A drone's rotor arm folds down for transport. This part joins the arm's tube to the hinge. Sizes run from the hinge's joint face and the tube's axis.

- Tube: carbon, 20 mm outside, 17 mm inside, starting 9 mm out, with a 3 mm hole underneath, 20 mm out. It must neither slip nor turn.
- Hinge: a level 4 mm pin in the joint face, 8 mm below the axis. The hub's fork is 10.2 mm wide inside and 17 mm outside, with knuckles of 5 mm radius round the pin. A 1.6 mm fillet joins each knuckle to the joint face above it.
- Folding: 91° downward, stopped by the fork's floor 5.2 mm behind the pin. A rubber plug there rubs on this part.
- Latch: a flat hook turns on a shoulder screw (4 mm shoulder, M3 thread) 43 mm out. Its underside runs 21 mm above the axis.
- Cables: a 10 mm way, 3 mm above the axis.
- Load: 50 N upward, 472 mm out.
- Outdoor use; 480 a year.

The rotor's moment decides the section. At the bore's floor it is 50 N x 463 mm = 23.2 N m. A 24 mm sleeve bored 20.05 mm has a modulus of 696 mm³, so it sees 33 MPa, which is low for 6061. I mill it from square bar, because tongue, bore, ears and latch seat face different ways.

- The tube sits 39 mm deep. A 27 mm collar, slit 1 mm, clamps it with two M2.5 screws in side ears. A threaded M3 hole underneath, 20 mm out, takes a peg that stops it turning.
- A 10 mm wide tongue enters the fork. It is bored 5.5 mm for two pressed bushes, so the pin doesn't wear the aluminium.
- The sleeve narrows below to a 10 mm flat, which passes between the fork's cheeks and lands on its floor.
- The joint face is cut back at 5.2 mm radius to clear the knuckles, and chamfered above that to clear their fillets.
- A post on the collar carries the hook's screw, with its shoulder sunk 2.3 mm so that the thread isn't bent alone.

The model, in build123d:

```python
"""Arm socket."""

import math
from build123d import *

UP = (0, 0, 1)
DOWN = (0, 0, -1)
RIGHT = (1, 0, 0)
LEFT = (-1, 0, 0)
AFT = (0, 1, 0)
CLEAR = {2.5: 2.9, 3: 3.4, 4: 4.5, 5: 5.5, 6: 6.6}  # ISO 273 medium clearance holes
LEAD_IN = 0.4
TUBE_D = 20
TUBE_FIT = 0.05
NECK_LOW = -13
PIVOT_Z = -8
KNUCKLE_R = 5
TONGUE_W = 10
BUSH_D = 5.5
WIRE_WAY_D = 10
WIRE_WAY_Z = 3
KNUCKLE_ROOM = KNUCKLE_R + 0.2
RELIEF = 1.8
SOCKET_D, SOCKET_L, SOCKET_FLOOR, COLLAR_D, COLLAR_L = 24, 48, 9, 27, 10
EAR_Y, EAR_T, SLIT = 16, 4, 1
SOCKET_PEG_X = 20  # the tube is pegged here and at its rotor end, by two holes in line, so that the rotor stands upright
LATCH_Z = 21
LATCH_W = 10
HOOK_X = SOCKET_L - COLLAR_L / 2
SHOULDER_SUNK = 2.3


def polar(r, angle):
    return (r * math.cos(math.radians(angle)), r * math.sin(math.radians(angle)))


def at(point, way=UP):
    """The place of a screw, nut or bush whose z points that way."""
    return Plane(point, z_dir=way).location


def boss(points, way, d, length, mode=Mode.ADD):
    with Locations(*[at(p, way) for p in points]):
        Cylinder(d / 2, length, align=(Align.CENTER, Align.CENTER, Align.MIN), mode=mode)


def bore(points, way, d, depth):
    boss(points, way, d, depth, Mode.SUBTRACT)


def lead_in(points, way, d):
    with Locations(*[at(p, way) for p in points]):
        Cone(d / 2 + LEAD_IN, d / 2, LEAD_IN, align=(Align.CENTER, Align.CENTER, Align.MIN), mode=Mode.SUBTRACT)


def block(x, y, z, mode=Mode.ADD, corner=0, axis=Axis.Z):
    """A box between the limits x, y and z, its edges along axis rounded."""
    with BuildPart() as box:
        with Locations((sum(x) / 2, sum(y) / 2, sum(z) / 2)):
            Box(*(abs(b - a) for a, b in (x, y, z)))
        if corner:
            fillet(box.edges().filter_by(axis), corner)
    add(box.part, mode=mode)


def pocket(x, y, z, corner=0, axis=Axis.Z):
    block(x, y, z, Mode.SUBTRACT, corner, axis)


def both(size):
    return (-size / 2, size / 2)


def keeled(width, angle):
    """The round section of an arm's root, drawn down to a flat of that width under the hinge."""
    y, z = polar(SOCKET_D / 2, -angle)
    with BuildSketch() as section:
        with BuildLine():
            CenterArc((0, 0), SOCKET_D / 2, -angle, 180 + 2 * angle)
            Polyline((-y, z), (-width / 2, NECK_LOW), (width / 2, NECK_LOW), (y, z))
        make_face()
    return section.sketch


with BuildPart() as sleeve:
    extrude(Plane.YZ * keeled(TONGUE_W, 43), amount=SOCKET_L, dir=RIGHT)
    with BuildSketch(Plane.YZ.offset(SOCKET_L - COLLAR_L)) as collar:
        Circle(COLLAR_D / 2)
        Rectangle(LATCH_W, LATCH_Z, align=(Align.CENTER, Align.MIN))
        Rectangle(2 * EAR_Y + 6, 2 * EAR_T)
        fillet([v for v in collar.vertices() if abs(math.hypot(v.X, v.Y) - COLLAR_D / 2) < 0.01 and abs(v.X) < LATCH_W], 1.6)
    extrude(amount=COLLAR_L)
    with BuildSketch(Plane.XZ):  # room for the fork's knuckles and the fillets over them
        with Locations((0, PIVOT_Z)):
            Circle(KNUCKLE_ROOM)
            Rectangle(2 * KNUCKLE_ROOM, 2 * KNUCKLE_R, align=(Align.CENTER, Align.MAX))
            Polygon((0, KNUCKLE_ROOM - RELIEF), (2 * RELIEF, KNUCKLE_ROOM - RELIEF), (0, KNUCKLE_ROOM + RELIEF), align=None)
    extrude(amount=SOCKET_D / 2, both=True, mode=Mode.SUBTRACT)
    with BuildPart() as nose:  # the tongue
        boss([(0, -TONGUE_W / 2, PIVOT_Z)], AFT, 2 * KNUCKLE_R, TONGUE_W)
        chamfer(nose.edges().filter_by(GeomType.CIRCLE), LEAD_IN)
    block((0, KNUCKLE_R + 3), both(TONGUE_W), (NECK_LOW, 0))
    bore([(0, -TONGUE_W / 2, PIVOT_Z)], AFT, BUSH_D, TONGUE_W)
    for s in (-1, 1):
        lead_in([(0, s * TONGUE_W / 2, PIVOT_Z)], (0, -s, 0), BUSH_D)
    bore([(SOCKET_L, 0, 0)], LEFT, TUBE_D + TUBE_FIT, SOCKET_L - SOCKET_FLOOR)
    lead_in([(SOCKET_L, 0, 0)], LEFT, TUBE_D + TUBE_FIT)
    bore([(0, 0, WIRE_WAY_Z)], RIGHT, WIRE_WAY_D, SOCKET_FLOOR)
    pocket((SOCKET_L - 2 * COLLAR_L, SOCKET_L), both(3 * EAR_Y), both(SLIT))
    bore([(HOOK_X, y, EAR_T) for y in (-EAR_Y, EAR_Y)], DOWN, CLEAR[2.5], EAR_T)
    bore([(HOOK_X, y, 0) for y in (-EAR_Y, EAR_Y)], DOWN, 2.5, EAR_T)
    bore([(HOOK_X, 0, LATCH_Z)], DOWN, 3, LATCH_Z - SLIT)
    bore([(HOOK_X, 0, LATCH_Z)], DOWN, 4, SHOULDER_SUNK)
    bore([(SOCKET_PEG_X, 0, NECK_LOW)], UP, 3, -NECK_LOW)

result = sleeve.part
```
